Insulating body for a 1000 V rail terminal, 2.4 million a year. Bodies stand side by side at 8.2 mm pitch. Sizes in mm: x from the rail's middle, z from its mounting face.

It mounts by hand on an EN 60715 rail (35 over the lips, 1 thick, top at z 7.5), resists 5 N of lift and comes out of the row singly, by screwdriver. It holds a copper bar, 7 wide and 1.4 thick: uprights at x ±7.5, floor at z 18.5, shelves outward at z 33, and a riser at x 19.4 to a shelf at z 48.4. Looped springs, 6.4 wide, centre on (±20.6, 22.2) and (32.5, 37.6). Buttons, 8.5 x 6.5, centre on x ±13.5 (top at z 43.6) and 25.4 (top at 59); they travel 2.4 down. Wires with 6.9 collars enter from the ends, under the shelves. Parts reach 100 °C. Tools take four side slides.

At 8.2 mm pitch there is room for only one side wall beside the 7 mm bar, so the body is a tray: a 0.8 mm back wall, with the front closed by the next body. The body at the row's open end has no such neighbour and needs an end cover, pegged into its three holes, before the row is live; without it the bar lies bare. Bar and springs go in through that open face. It is injection moulded in flame-retardant PA6, unfilled because the latch must stretch over the rail's lip.

The tool parts at the open face. Slides form the left entry, the two right entries, the button shafts and the slit under the latch, which makes four. Entries are 6.95 wide for the collars. That leaves 0.62 mm walls, so they have no draft across their width.

Each spring loops round a boss. Two ledges in each shaft end the button's travel after 2.4 mm. On the rail, a rigid hook takes the right lip. The left latch swings on a 0.8 mm leg and a thin arm that wedges the lip, and has a stiff catch behind the arm. Pockets from both faces keep thick places from sinking.

The model, in build123d:

```python
"""Housing."""

from functools import cache
from math import radians, tan
from build123d import *

PITCH = 8.2
MID = PITCH / 2
LEFT_X, RIGHT_X, FOOT_Z, DECK_Z = -30.5, 42.4, 1.5, 43.6
DRAFT, FILLET, WALL = 0.5, 0.3, 0.85
STEP_X, STEP_Z = 11.9, 15.4
LEFT, LOWER, UPPER = CLAMPS = [(-1, 0, 0), (1, 0, 0), (1, STEP_X, STEP_Z)]  # side, shift out, shift up
TOP_Z = DECK_Z + STEP_Z


def at(clamp, points):
    """An outline of the lower right clamp, moved to another."""
    side, out, up = clamp
    return [(side * (x + out), z + up, *r) for x, z, *r in points]


def box(x0, x1, z0, z1):
    return [(x0, z0), (x1, z0), (x1, z1), (x0, z1)]


RAIL_W = 35
RAIL_H = 7.5
RAIL_T = 1
BAR_T = 1.4
BAR_R = 1.15  # as tight as the copper bends
SEAT_Y = 7.4  # face of the housing's back wall, flush with the buttons' guides
UPRIGHT_X, FLOOR_Z, SHELF_Z = 7.5, 18.5, 33  # middle of the strip
SHELF_W, PROBE_W = 4.4, 2.8  # the buttons' forks pass the shelves, and each tip leans under a test hole
BRIDGE_X, BRIDGE_HOLE = 2.4, (2.3, 2.4)  # openings for plug-in bridges
CORNER = BAR_R + BAR_T / 2
BUTTON_X, BUTTON_Z, BUTTON_L, BUTTON_W = 13.5, 38.8, 8.5, 6.5
KEY_L = 1.1
KEY_W = 1
FORK_GAP = SHELF_W + 0.2
BARB_L = 6
STROKE = 2.4  # takes about 32 N and opens the clamp by 4.1, for 10 mm2 and the A5 gauge of IEC 60947-1
HOOK_X, RECESS, CATCH_Z = RAIL_W / 2, 35.3, RAIL_H - RAIL_T - 0.15
HOOK = [(9.6, RAIL_H), (9.8, RAIL_H + 0.2), (14, RAIL_H + 0.2), (16, RAIL_H), (HOOK_X, RAIL_H), (HOOK_X, CATCH_Z),
        (16.1, CATCH_Z - 0.4, 0.2), (16.3, 4.3, 4), (17.8, 1, 1.9)]
LATCH_X, LATCH_Z, ARM_X, ARM_Z = -27, 14, HOOK_X - RECESS, 11  # faces and roots of the leg and the arm
LATCH_T, ARM_T, NOSE_X = 0.8, 0.7, -17  # thin and short enough to spring over the lip
GRIP, WEDGE = 0.2, 25  # the lip bends the nose aside by so much, on a face of this slope
NOSE = [(x, RAIL_H - RAIL_T + (GRIP - RAIL_W / 2 - x) * tan(radians(WEDGE)), 0.3) for x in (NOSE_X, ARM_X)]
ARM = [(-20.6, 1.55), (-17.9, 1.55, 1.8), (NOSE_X, 4.4, 3), *NOSE, (ARM_X, 8, 4), (-17, ARM_Z, 0.5), (-16, ARM_Z), (-17.4, ARM_Z + 0.5), (-18.7, ARM_Z),
       (-17 - ARM_T, ARM_Z, 0.5), (ARM_X - ARM_T, 8.1, 4.7), (ARM_X - ARM_T, 6, 0.8), (-17.6, 4.8, 0.6), (-18.5, 2.3, 1), (-20.2, 2.3, 0.6), (-20.2, 3.2), (-20.6, 3.2)]
ARM_W, SLIT_W, CATCH_X = 4.4, 1.2, -16.3  # behind the arm and a slit, a stiff catch on the latch's foot holds the block
CATCH = [(-17.9, FOOT_Z, 1.8), (CATCH_X, 5), (CATCH_X, CATCH_Z - 0.4, 0.2), (ARM_X, CATCH_Z, 0.5), (-19.6, 5)]
LATCH = [(LATCH_X, LATCH_Z, 0.9), (LATCH_X, 3, 0.7), (-29, 3, 0.7), (-28.7, 5.2, 0.5), (LEFT_X, 5.2, 0.7), (LEFT_X, FOOT_Z, 0.8), *CATCH, (LATCH_X + LATCH_T, 5, 0.9),
         (LATCH_X + LATCH_T, LATCH_Z, 0.9), (-19.9, LATCH_Z, 1.1), (-19.8, 10.7, 0.3), (-15.8, 10.7, 0.4), (-16.4, RAIL_H, 0.4)]
LATCH_CORES = [((4.4, SLIT_W), (-17.8, ARM_W + SLIT_W / 2, 7)), ((4, 3), (-23.35, 3.5, 3.6))]  # from below, the slit and an opening in the foot: section and top
RIB_Y, STOP_RIB = 3, [(10.8, 8), (11, 6.6, 0.3), (12.5, 6.6, 0.2), (12.9, 8)]  # in the rail's trough, it keeps a pull on the wires off the latch
MARKER_X, MARKER_Z, NIB_Y = 23.6, 37.2, 6.6


def marker(half):
    """The lower and the upper half of a shoulder, from corners about the middle of its groove."""
    return [(MARKER_X + x, MARKER_Z + z, *r) for x, z, *r in half[::-1]], [(MARKER_X + z, MARKER_Z + x, *r) for x, z, *r in half]


MARKER = sum(marker([(2.2, -2.2), (2.9, -1.5), (2.6, -1.2), (4.3, -1.2), (4.8, -1.6), (5.3, -1.1), (6.4, -2.1, 0.4)]), [])
SIDE_GROOVES = marker([(3.8, -1), (4.7, -2.1), (5.8, -1)])  # they end at a nib
BODY = [*LATCH, *HOOK, (RIGHT_X, 10.7, 2), (RIGHT_X, 16, 3), (38.8, 33, 70), *at(UPPER, MARKER), (18.5, TOP_Z, 0.8), (15.9, DECK_Z, 2.6),
        *at(LEFT, MARKER)[::-1], (-27.5, 26.3, 25), (LEFT_X - 0.5, LATCH_Z, 1.6)]
GAP_IN, GAP_OUT, LEDGE_Z, ROOF_Z = UPRIGHT_X - BAR_T / 2 - 0.15, UPRIGHT_X + BAR_T / 2 + 0.2, SHELF_Z - BAR_T / 2 - 0.3, SHELF_Z + BAR_T / 2 + 0.2
WINDOW_IN, WINDOW_OUT = BUTTON_X - BARB_L / 2 - 0.2, BUTTON_X + BARB_L / 2 + 0.2
HUMP = [(13.1, 21.4), (13.1, 22.1, 0.4), (14.5, 22.3, 1), (16.7, 21, 0.3), (16.7, 20.6)]  # low enough for the spring's leg to flex
CHAMBER = [(GAP_IN, 21), (GAP_OUT, 21), (GAP_OUT, 22.6, 0.4), (9.3, 22.6, 0.4), (9.3, 21.4, 0.2), *HUMP,
           (19.7, 19.6, 2.5), (23.2, 19.6, 2.5), (23.2, 23.9, 2.5), (19.6, 26, 1.5), (18.1, 29.3),
           (WINDOW_OUT, 29.3), (WINDOW_OUT, BUTTON_Z, 0.2), (WINDOW_IN, BUTTON_Z, 0.2), (WINDOW_IN, ROOF_Z), (GAP_IN, ROOF_Z, 2.6)]
LEAD_IN = [(12.6, 23), (19.3, 19.3, 2.8), (23.5, 19.3, 2.8), (23.5, 24.1, 2.8), (19.8, 26.2, 1.2), (18.3, 29.5), (12.6, 29.5)]  # a chamfer guides the spring in
TIP_ROOM = [(BUTTON_X, LEDGE_Z), (18.9, LEDGE_Z), (21.8, 34, 0.8), (21.8, 38.1), (21.1, 38.3), (20.2, 39.2), (18.8, 39.2, 0.2), (18.8, ROOF_Z, 0.9), (BUTTON_X, ROOF_Z)]
RISER_ROOM = [(BUTTON_X, LEDGE_Z), (GAP_OUT + STEP_X, LEDGE_Z, 0.2), *at(UPPER, [(GAP_OUT, 22), (GAP_IN, 22)]), (GAP_IN + STEP_X, ROOF_Z, 0.9), (BUTTON_X, ROOF_Z)]
U_HALF = [(GAP_IN, 19.9, 0.3), (GAP_IN, 22), (GAP_OUT, 22), (GAP_OUT, FLOOR_Z - BAR_T / 2 - 0.1, 2.2)]
BOSS, BOSS_Y = [(16.5, 23.6, 0.7), (22.2, 19.2, 1.4), (22.2, 23.6, 1.4)], 0.4
BOSS_HOLE = [(18.9, 22.8, 0.3), (21.4, 20.8, 0.6), (21.4, 22.8, 0.6)]
ENTRY_W = 6.95  # all the way in, as draft would leave side walls too thin to fill
FUNNEL = [(16.5, 4.4, 27.6, 33.2), (19, 4.5, 27.5, 33.3), (20.6, ENTRY_W, 26.5, 34.2), (46, ENTRY_W, 20.7, 34.6)]  # x, width, floor, roof
FUNNEL_R = 1.1
SKY_Z = TOP_Z + 4  # the shafts' cores end above the block
GUIDE_Z, GUIDE_PLAY = 29, 0.05  # at the guides' lower end; their draft adds to it
STOP_L, STOP_W = 1, FORK_GAP - 0.5  # two ledges between a button's legs end its stroke
TEST_X, TEST_Y = 19.8, SEAT_Y - PROBE_W / 2
TEST_HOLE = [(0, 36.5), (1.18, 36.5), (1.25, DECK_Z - 0.2), (1.4, DECK_Z), (1.6, SKY_Z), (0, SKY_Z)]  # for a 2.3 test plug
BRIDGE_Z, NOTCH_Z, FLUTE, NOTCH = 34.8, 33.6, (9, 3), (2.4, 2.6)
BRIDGE_HALF = [(4, BRIDGE_Z), (4.1, DECK_Z - 1.5), (4.7, DECK_Z + 0.1), (5, SKY_Z)]
CHANNEL_X, CHANNEL, CHANNEL_Z, WELL_Z = 2.25, (3.1, 6.6, 1), 19.8, 14.3  # for the bridges' pins
SOLE_Z, FOOT_TOP, BEAM_Z, BEAM_TOP, BASE_Z = 8.5, 10.8, 11.8, 16.6, 17.7  # faces of the three long ribs
POST_X = 21.7
POCKETS = [
    *[(at(clamp, points), *depths) for clamp in (LEFT, LOWER) for points, *depths in [
        ([(4.8, 40), (8, 40), (8, 42.7), (5.3, 42.7), (4.8, 41.4)], 5.3, 0),  # four beside the bridge shaft
        ([(4.8, 32.3), (6, 32.3), (6.1, 34, 1.5), (8, 34.8), (8, 38.8), (4.8, 38.8)], 5.3, 0),
        (box(4.8, 6, 27.8, 31.2), 3.5, 3.5),
        (box(4.8, 6, 21, 26.7), 3.5, 3.5),
        ([(9.3, BASE_Z), (15, BASE_Z), (16, 17.3), (22.4, 17.3), (23, BASE_Z), (28.6, BASE_Z), (27.4, 23.8), (24.2, 24.4),
          (24.2, 18.7, 3.4), (18.9, 18.7, 4), (15, 20.5), (9.3, 20.5)], 3.7, 3.3)]],  # round the spring's cradle
    *[(at(clamp, [(18.8, 31.2), (18.8, 30.2), (20.7, 26), (20.7, 31.2)]), 1.2, 0) for clamp in CLAMPS],  # beside the throats
    *[(at(clamp, [(22.6, 34), (25.3, 34), (22.6, 36.7)]), 2, 0) for clamp in (LEFT, UPPER)],  # under the marker grooves
    ([(-18.9, 38.5), (-18.9, 42.7), (-20.4, 42.7), (-20, 41.7), (-21, 40.6), (-19.7, 39.7), (-19.9, 38.5)], 3.5, 0),  # over the left tip
    (box(-0.45, 0.45, 21, 33.7), 0.4, 0),  # between the bridge channels
    ([(18.9, 50), (20, 50), (20, 58.2), (19.2, 58.2), (18.9, 55.5)], 5.3, 0),  # two in the tower
    (box(30.8, 32.4, 57.5, 58.2), 1.2, 0),
    ([(21.2, 34), (30.9, 34), (26.8, 35.9), (21.2, 35.9)], 1.5, 0),  # two between the right entries
    ([(34.3, 34), (38.9, 34), (39.1, 39.3), (36.2, 39.9), (36.2, 35.6, 3)], 3.5, 3.5),
    ([(28.7, 23.6), (29.9, BASE_Z), (40.9, BASE_Z), (40.1, 21.6)], 3.7, 3.3),  # two in the overhang
    ([(POST_X + 1, 3.9), (41.5, 11.4), (41.5, 14), (38.4, 14, 1.9), (38.4, BEAM_TOP), (POST_X + 1, BEAM_TOP)], 3.2, 3.8),
    ([(-18.8, BEAM_Z), (POST_X, BEAM_Z), (POST_X, BEAM_TOP), (-26.4, BEAM_TOP), (-26.4, 15), (-18.8, 15, 2)], 1.9, 0),  # four under the bar
    ([(-18.8, BEAM_Z), (POST_X, BEAM_Z), (POST_X, BEAM_TOP), (4.6, BEAM_TOP), (4.6, 12.9), (-9.3, 12.9), (-9.3, BEAM_TOP), (-18.8, BEAM_TOP)], 0, 5.1),
    (box(-26.3, -19.6, 15.1, 16.5), 3.7, 3.3),
    (box(-8.3, -4.8, 13.7, 16.4), 4.5, 2.5),
    ([(-15.2, SOLE_Z), (-7.9, SOLE_Z), (-7.9, FOOT_TOP), (-14.3, FOOT_TOP)], 1.8, 5.2),  # three in the foot
    (box(-4.7, 6, SOLE_Z, FOOT_TOP), 1.8, 5.2),
    ([(9.1, SOLE_Z), (18.6, SOLE_Z, 1.2), (18.6, 5.7, 0.8), (17.1, 5.2), (18.3, 2.2, 1.2), (POST_X, 3.5), (POST_X, FOOT_TOP), (9.1, FOOT_TOP)], 1.8, 5.2),
    (box(-25.7, -21, 2.2, 4.1), 3, 2),  # in the latch
    ([(-20.1, 1), (-15.5, 1), (-16.2, RAIL_H), (-15.7, ARM_Z - 0.1, 0.4), (-20.1, ARM_Z - 0.1)], ARM_W, 0)]  # round its arm
WINDOWS = [box(-7, -5.6, SOLE_Z, FOOT_TOP), box(6.9, 8.3, SOLE_Z, FOOT_TOP)]
FOOT_HOLE = (20, 9.2, 2.6)
PADS = [
    (ARM, ARM_W, 0), (STOP_RIB, RIB_Y, PITCH),  # on the foot
    (box(17.2, 20.8, LEDGE_Z - 0.5, SHELF_Z + CORNER - 0.1), SEAT_Y + 0.1, MID + SHELF_W / 2 + 0.2),  # carries the bar's riser against the upper button's push
    ([(-4.6, 17), (-4.3, 13.3, 1.2), (4.3, 13.3, 1.2), (4.6, 17)], 2.5, 1.3),  # round the bridges' wells
    *[(at(clamp, box(20.6, 21.5, 17, 19)), 4, 2) for clamp in (LEFT, LOWER)],  # struts under the cradles
    *[(at(clamp, box(4.5, 5.3, 32, 43)), 5.6, 2) for clamp in (LEFT, LOWER)]]  # behind the bridge shaft's flutes
WELL_CORE = [(-0.6, 13.9), (0.6, 13.9), (0.4, 16.4), (-0.4, 16.4)]
COVER_HOLES = [(-28.3, 16, 2, 0.35, 7.4), (40.3, 16, 2, 0.35, 7.4), (31.7, 56.2, 1.5, 0.1, 4)]  # for an end cover's pegs: x, z, diameter, chamfer, depth of the core
COVER_DEPTH = 2.2


def outline(points, radius=0):
    """A face through the corners, each rounded by its own radius or else by this one."""
    with BuildSketch() as face:
        with BuildLine():
            FilletPolyline([p[:2] for p in points], radius=[(*p, radius)[2] for p in points], close=True)
        make_face()
    return face.sketch


def oblong(length, width, radius=FILLET):
    return outline(box(-length / 2, length / 2, -width / 2, width / 2), radius)


def disc(x, y, diameter):
    with BuildSketch() as face, Locations((x, y)):
        Circle(diameter / 2)
    return face.sketch


def keyed(play=0):
    """A button's head from above, with its key at the back."""
    x, y, key = BUTTON_L / 2 + play, BUTTON_W / 2 + play, BUTTON_W / 2 - KEY_W - play
    return outline([(-x, -y), (x, -y), (x, y), (-x - KEY_L, y), (-x - KEY_L, key), (-x, key, 0)], FILLET + play)


def drafted(section, plane, depth, angle=DRAFT):
    """A section drawn from the plane, narrowing on its way."""
    with BuildPart() as body:
        with BuildSketch(plane):
            add(section)
        extrude(amount=depth, dir=plane.z_dir)
        draft(body.faces().filter_by(plane, reverse=True), plane, angle if depth > 0 else -angle)
    return body.part


def across(section, start, end):
    """A section (x, z) that narrows from one y to another."""
    return drafted(section, Plane.XZ.offset(-start), start - end)


def shaft(section, x, floor, top=SKY_Z):
    """A section (x, y) in the middle of the block that widens from its floor upward."""
    return drafted(section, Plane((x, MID, floor)), top - floor, -DRAFT)


def placed(clamp, shape):
    """A shape of the lower right clamp, moved to another."""
    side, out, up = clamp
    return Pos(out, 0, up) * shape if side > 0 else shape.mirror(Plane.YZ)


@cache
def funnels(wall=0):
    """The three wire entries; with a wall, the jackets round them."""
    with BuildPart() as funnel:
        for x, width, floor, roof in FUNNEL:
            with BuildSketch(Plane.YZ.offset(x)), Locations((MID, (floor + roof) / 2)):
                RectangleRounded(width + 2 * wall, roof - floor + 2 * wall, FUNNEL_R + wall)
        loft(ruled=True)
    return [placed(clamp, funnel.part) for clamp in CLAMPS]


@cache
def shafts():
    """All that opens to the top: the buttons' guides, the test holes and the bridge shaft."""
    stop_z = BUTTON_Z - STROKE
    with BuildSketch() as round_stops:
        add(oblong(BUTTON_L + 2 * GUIDE_PLAY, BUTTON_W + 2 * GUIDE_PLAY, FILLET + GUIDE_PLAY))
        with GridLocations(BUTTON_L, 0, 2, 1):
            Rectangle(2 * STOP_L, STOP_W, mode=Mode.SUBTRACT)
    with BuildPart() as guide:
        add(shaft(round_stops.sketch, BUTTON_X, GUIDE_Z, stop_z))
        add(shaft(keyed(GUIDE_PLAY + (stop_z - GUIDE_Z) * tan(radians(DRAFT))), BUTTON_X, stop_z))
    with BuildPart() as test_hole:
        with BuildSketch(Plane.XZ):
            add(outline(TEST_HOLE))
        revolve(axis=Axis.Z)
    with BuildPart() as cores:
        with BuildSketch(Plane.XZ.offset(1)):
            add(outline(BRIDGE_HALF + at(LEFT, BRIDGE_HALF)[::-1]))
        extrude(amount=PITCH + 2, dir=(0, 1, 0))
        add(shaft(oblong(*FLUTE), 0, BRIDGE_Z))
        add(shaft(oblong(*NOTCH), 0, NOTCH_Z))
        for side in (-1, 1):
            add(shaft(oblong(*CHANNEL), side * CHANNEL_X, CHANNEL_Z))
            add(shaft(oblong(*BRIDGE_HOLE), side * BRIDGE_X, WELL_Z, BRIDGE_Z))
        add([placed(clamp, guide.part) for clamp in CLAMPS])
        add([placed(clamp, Pos(TEST_X, TEST_Y) * test_hole.part) for clamp in (LEFT, UPPER)])
    return cores.part


def latch_cores():
    """All that opens downward."""
    return [drafted(oblong(*section, 0), Plane(top), -ARM_Z, -DRAFT) for section, top in LATCH_CORES]


@cache
def front_cores():
    """All that opens to the open face."""
    with BuildSketch() as rooms:
        add(outline(U_HALF + at(LEFT, U_HALF)[::-1]))
        add(outline(RISER_ROOM))
        add([outline(at(clamp, CHAMBER)) for clamp in CLAMPS])
        add([outline(at(clamp, TIP_ROOM)) for clamp in (LEFT, UPPER)])
    with BuildPart() as cores:
        add([across(outline(points, FILLET), 0, depth) for points, depth, _ in POCKETS if depth])
        add(funnels(WALL), mode=Mode.SUBTRACT)
        add(across(rooms.sketch, 0, SEAT_Y))
        add([placed(clamp, drafted(outline(LEAD_IN), Plane.XZ, -1.2, 25)) for clamp in CLAMPS])
        add([across(outline(at(clamp, groove)), 0, NIB_Y) for clamp in (LEFT, UPPER) for groove in SIDE_GROOVES])
        add(across(outline(WELL_CORE, FILLET), 0, MID))
        for x, z, d, sink, depth in COVER_HOLES:
            add(drafted(disc(x, z, d + 2 * sink), Plane.XZ, -2 * sink, 45))
            add(across(disc(x, z, d), 0, COVER_DEPTH))
            add(across(disc(x, z, d - 0.5), 0, depth))
    return cores.part


with BuildPart() as boss:
    add(across(outline(BOSS), SEAT_Y + 0.1, BOSS_Y))
    chamfer(boss.faces().sort_by(Axis.Y)[0].edges(), 0.2)
    add(across(outline(BOSS_HOLE), 0, MID), mode=Mode.SUBTRACT)
with BuildPart() as back_cores:
    add([across(outline(points, FILLET), PITCH, PITCH - depth) for points, _, depth in POCKETS if depth])
    add(funnels(WALL), mode=Mode.SUBTRACT)
with BuildPart() as housing:
    add(across(outline(BODY), 0, PITCH))
    add(front_cores(), mode=Mode.SUBTRACT)
    add(back_cores.part, mode=Mode.SUBTRACT)
    add([across(outline(points, FILLET), PITCH, 0) for points in WINDOWS], mode=Mode.SUBTRACT)
    add(across(disc(*FOOT_HOLE), PITCH, 0), mode=Mode.SUBTRACT)
    add([across(outline(points), root, face) for points, root, face in PADS])
    add(across(outline(WELL_CORE, FILLET), 0, MID), mode=Mode.SUBTRACT)
    add([placed(clamp, boss.part) for clamp in CLAMPS])
    add(shafts(), mode=Mode.SUBTRACT)
    add(funnels(), mode=Mode.SUBTRACT)
    add(latch_cores(), mode=Mode.SUBTRACT)

result = housing.part
```
